Each drive wheel of an outdoor robot has a two-stage spur gearbox. Design the half that carries the motor; a flat cover closes it and carries the output shaft. Two a year.

Datum: the output axis and the motor's mounting face, x rearward.
- Motor: axis at x = -14.1, pilot 40 mm, 3 mm high, four M5 threads on a 64 mm circle at 45°.
- Countershaft: axis at x = -70.6, in a 10 × 26 × 8 bearing here and another in the cover. Up to 600 N on this bearing.
- First gear, on the countershaft: 98 mm over its teeth, 14 to 24 mm from the motor's face.
- Output gear: 122.5 mm over its teeth, 28 to 45 mm from it.
- Cover's joint face: 48 mm from the motor's face.
- Room: 142 mm ahead of the output axis, 97 mm above it.
- Holds grease, and keeps out rain and dust.

For two pieces a casting pattern never pays, so the case is milled from 6061-T6 plate and anodised.

The outline is two arcs joined by tangents, 76 mm about the output axis and 64 mm about the countershaft. Inside the 12 mm wall that leaves 2.75 mm round the output gear and 3 mm round the first gear. The wall takes six M5 threads and two 4 mm dowels on its centre line.

The motor's pilot hole, the bearing seat and the dowel holes are all cut from the open side in one set-up. This keeps the gear centres true, and lines the seat up with its partner in the cover. The seat is relieved behind the bearing's inner ring.

Two of the motor's screws lie under the first gear, which runs only 2 mm above the floor. All four heads are therefore sunk 5.5 mm.

The model, in build123d:

```python
"""Gear case."""

import math
from functools import cache
from build123d import *

PINION_Z = 17
WHEEL_Z = 96
MODULE_1 = 1
MODULE_2 = 1.25
COUNTER_X = -MODULE_2 * (PINION_Z + WHEEL_Z) / 2
MOTOR_X = COUNTER_X + MODULE_1 * (PINION_Z + WHEEL_Z) / 2
CASE_Y, COVER_Y, CASE_WALL, CASE_R = 167, 215, 12, (76, 64)
MOTOR_PILOT = 40
MOTOR_PCD = 64
X = Vector(1, 0, 0)
Z = Vector(0, 0, 1)
UP = (Align.CENTER, Align.CENTER, Align.MIN)
PITCH = {3: 0.5, 4: 0.7, 5: 0.8, 6: 1, 8: 1.25, 10: 1.5, 12: 1.75}
TIGHT = 0.02  # bearing seat N7
PIN_TIGHT = 0.03  # dowels ISO 2338 m6


def at(point, z=Z, x=None):
    """A place with its z axis, and if it matters its x axis."""
    return Location(Plane(origin=point, z_dir=z) if x is None else Plane(origin=point, x_dir=x, z_dir=z))


def polar(r, angle, *rest):
    return (r * math.cos(math.radians(angle)), r * math.sin(math.radians(angle)), *rest)


def ring_of(r, count, start=0, z=0, x=0):
    return [Vector(polar(r, start + k * 360 / count, z)) + X * x for k in range(count)]


def hull(a, ra, b, rb, plane=Plane.XY):
    """Two circles and their common tangents."""
    a, b = Vector(a), Vector(b)
    way = (b - a).normalized()
    lean = math.degrees(math.acos((ra - rb) / (b - a).length))
    left, right = way.rotate(Axis.Z, lean), way.rotate(Axis.Z, -lean)
    return plane * Face(Wire([Edge.make_three_point_arc(a + left * ra, a - way * ra, a + right * ra), Edge.make_line(a + right * ra, b + right * rb),
                              Edge.make_three_point_arc(b + right * rb, b + way * rb, b + left * rb), Edge.make_line(b + left * rb, a + left * ra)]))


def rods(points, along, d, length, mode=Mode.ADD):
    with Locations(*[at(p, along) for p in points]):
        Cylinder(d / 2, length, align=UP, mode=mode)


def holes(points, along, d, depth):
    rods(points, along, d, depth, Mode.SUBTRACT)


def blind_threads(points, along, d, depth):
    """Tapped holes, drilled two pitches deeper."""
    holes(points, along, d, depth)
    holes(points, along, round(d - PITCH[d] + 0.01, 1), depth + 2 * PITCH[d])


WALL_LINE = (CASE_R[0] - CASE_WALL / 2, CASE_R[1] - CASE_WALL / 2)
CASE_SCREWS = [Vector(polar(WALL_LINE[0], a)) for a in (-95, -35, 35, 95)] + [Vector(polar(WALL_LINE[1], a)) + X * COUNTER_X for a in (150, 210)]
CASE_DOWELS = [Vector(WALL_LINE[0], 0), Vector(polar(WALL_LINE[1], 120)) + X * COUNTER_X]
MOTOR_SCREWS = ring_of(MOTOR_PCD / 2, 4, 45, x=MOTOR_X)
CASE_H = COVER_Y - CASE_Y
COUNTER_SEAT = 26 - TIGHT
COUNTER_DEPTH = 8
SEAT_RELIEF = 20
LEAD_IN = 0.5
CAP_SEAT = (9.5, 5.5)


def case_outline(inset=0, z=0):
    return hull((0, 0), CASE_R[0] - inset, (COUNTER_X, 0), CASE_R[1] - inset, Plane.XY.offset(z))


def lifted(points, z):
    return [Vector(p) + Z * z for p in points]


def seat(point, along, d, depth):
    holes([point], along, d, depth)
    with Locations(at(point, along)):
        Cone(d / 2 + LEAD_IN, d / 2, LEAD_IN, align=UP, mode=Mode.SUBTRACT)


def counter_seat(z, along):
    """Seat of a 6000 bearing, relieved behind its inner ring."""
    seat((COUNTER_X, 0, z), along, COUNTER_SEAT, COUNTER_DEPTH)
    holes([(COUNTER_X, 0, z)], along, SEAT_RELIEF, COUNTER_DEPTH + 1)


@cache
def make_gear_case():
    with BuildPart() as case:
        extrude(case_outline(), CASE_H, dir=Z)
        extrude(case_outline(CASE_WALL, CASE_WALL), CASE_H, dir=Z, mode=Mode.SUBTRACT)
        holes([(MOTOR_X, 0)], Z, MOTOR_PILOT, CASE_WALL)
        holes(MOTOR_SCREWS, Z, 5.5, CASE_WALL)
        holes(lifted(MOTOR_SCREWS, CASE_WALL), -Z, *CAP_SEAT)
        counter_seat(CASE_WALL, -Z)
        blind_threads(lifted(CASE_SCREWS, CASE_H), -Z, 5, 12)
        holes(lifted(CASE_DOWELS, CASE_H), -Z, 4 - PIN_TIGHT, 10)
    return case.part


result = make_gear_case()
```
